The last gear of a mower's wheel drive sits on the wheel shaft and gives it up to 6 N m at 48 rpm, in grease. The steepest slope takes 2.4 N m; 6 N m is the peak, at the motor driver's current limit.

Take the shaft's shoulder as zero and measure inward from it. The seat is 10.032 mm across and 6.35 mm long; beyond it the shaft is 9.8 mm. A 3 mm key stands in the seat. The shoulder is 11.8 mm across.

The driving pinion has 25 hardened teeth, module 1, 20°, profile shift +0.3. Its centre is 45.5 mm away, and its teeth run from 0.65 mm outside the shoulder to 9.35 mm inside it. It is already in place when this gear slides on from the inner end. Nothing may reach beyond a radius of 34.5 mm, where a screw boss stands.

We need 50,000 a year, at a consumer price.

A centre distance of 45.5 mm with 25 teeth at module 1 gives 66 teeth. A shift of -0.3 balances the pinion's. The tips then lie at 33.7 mm, inside the boss.

The mesh carries 6 N m / 33 mm = 182 N. On a 6.35 mm face with a form factor of 0.38 that is 75 MPa at the root. The flanks decide on hardening: they bear about 600 MPa at the peak, which unhardened C45 stands for short spells, and 380 MPa at 2.4 N m, below the 500 MPa or so that it stands for good. So C45 needs no hardening. The gear can therefore be flat: laser-cut from 6.35 mm plate with its windows, then bored, broached and hobbed.

The windows take out weight and leave four spokes 6 mm wide. Each sees about 53 N at the rim, 19 mm from the hub: 26 MPa. The keyway lies under a spoke, where the hub is backed.

The leading face has a 0.6 mm chamfer on the teeth and 0.3 mm in the bore. The teeth are 3 mm in mesh before the bore meets its press seat, so the press never has to find the mesh.

The part in CadQuery (millimetres):

```python
"""Output gear. Flat, from plate; its teeth and its bore are chamfered on the face that goes on first.

z runs outward from the gear's inner face; the face at z = 6.35 meets the shaft's shoulder."""

import math
import cadquery as cq

SMALL_LEAD_IN = 0.3
SLACK = 0.1
PRESSURE_ANGLE = 20
OUTPUT_GEAR = dict(module=1, teeth=66, shift=-0.3, backlash=0.06)


def slope(degrees):
    return math.tan(math.radians(degrees))


def polar(radius, degrees):
    return radius * math.cos(math.radians(degrees)), radius * math.sin(math.radians(degrees))


def tip_radius(gear):
    return gear["module"] * (gear["teeth"] / 2 + 1 + gear["shift"])


def root_radius(gear):
    return tip_radius(gear) - 2.25 * gear["module"]


TOOTH_LEAD = 0.6  # chamfer on the ends of teeth that slide into mesh
OUTPUT_FACE = 6.35
OUTPUT_HUB_D, OUTPUT_RIM_D, SPOKES, SPOKE_W, SPOKE_R = 19, 57, 4, 6, 2.5
KEY_W = 3
KEYWAY_TO = 6.4
SEAT_D = 10


def turned(points):
    """A round piece, from half its section (r, z) revolved about z."""
    return cq.Workplane("XZ").polyline(points).close().revolve(360, (0, 0, 0), (0, 1, 0))


def toothed(gear):
    """The outline of an involute spur gear, with a tooth on +x."""
    module, teeth = gear["module"], gear["teeth"]
    pitch, tip, root = module * teeth / 2, tip_radius(gear), root_radius(gear)
    base = pitch * math.cos(math.radians(PRESSURE_ANGLE))
    thick = module * (math.pi / 2 + 2 * gear["shift"] * slope(PRESSURE_ANGLE)) - gear["backlash"]

    def involute(r):
        angle = math.acos(base / r)
        return math.tan(angle) - angle

    radii = [root + (tip - root) * k / 2 for k in range(3)]
    flank = [(r, math.degrees(thick / (2 * pitch) + involute(pitch) - involute(r))) for r in radii]
    (_, foot), (mid, waist), (_, crest) = flank
    step = 360 / teeth
    outline = cq.Workplane("XY").moveTo(*polar(root, -foot))
    for middle in (k * step for k in range(teeth)):
        outline = (
            outline.threePointArc(polar(mid, middle - waist), polar(tip, middle - crest))
            .threePointArc(polar(tip, middle), polar(tip, middle + crest))
            .threePointArc(polar(mid, middle + waist), polar(root, middle + foot))
            .threePointArc(polar(root, middle + step / 2), polar(root, middle + step - foot))
        )
    return outline.close()


def tooth_lead(gear, z, way):
    """The chamfer on the ends of a gear's teeth at z, which face that way."""
    tip = tip_radius(gear)
    return turned([(tip - TOOTH_LEAD, z), (tip + SLACK, z), (tip + SLACK, z - way * (TOOTH_LEAD + SLACK))])


def gear_windows():
    """The windows between the output gear's spokes."""
    spokes = (
        cq.Workplane("XY")
        .polarArray(OUTPUT_RIM_D / 2, 0, 360, SPOKES)
        .rect(OUTPUT_RIM_D, SPOKE_W)
        .extrude(OUTPUT_FACE)
    )
    return (
        cq.Workplane("XY")
        .circle(OUTPUT_RIM_D / 2)
        .circle(OUTPUT_HUB_D / 2)
        .extrude(OUTPUT_FACE)
        .cut(spokes)
        .edges("|Z")
        .fillet(SPOKE_R)
    )


r = SEAT_D / 2
bore = turned([(0, 0), (r, 0), (r, OUTPUT_FACE - SMALL_LEAD_IN), (r + SMALL_LEAD_IN, OUTPUT_FACE), (0, OUTPUT_FACE)])
keyway = cq.Workplane("XY").box(KEYWAY_TO, KEY_W, OUTPUT_FACE, centered=(False, True, False))

result = (
    toothed(OUTPUT_GEAR)
    .extrude(OUTPUT_FACE)
    .cut(tooth_lead(OUTPUT_GEAR, OUTPUT_FACE, 1))
    .cut(gear_windows())
    .cut(bore)
    .cut(keyway)
)
```
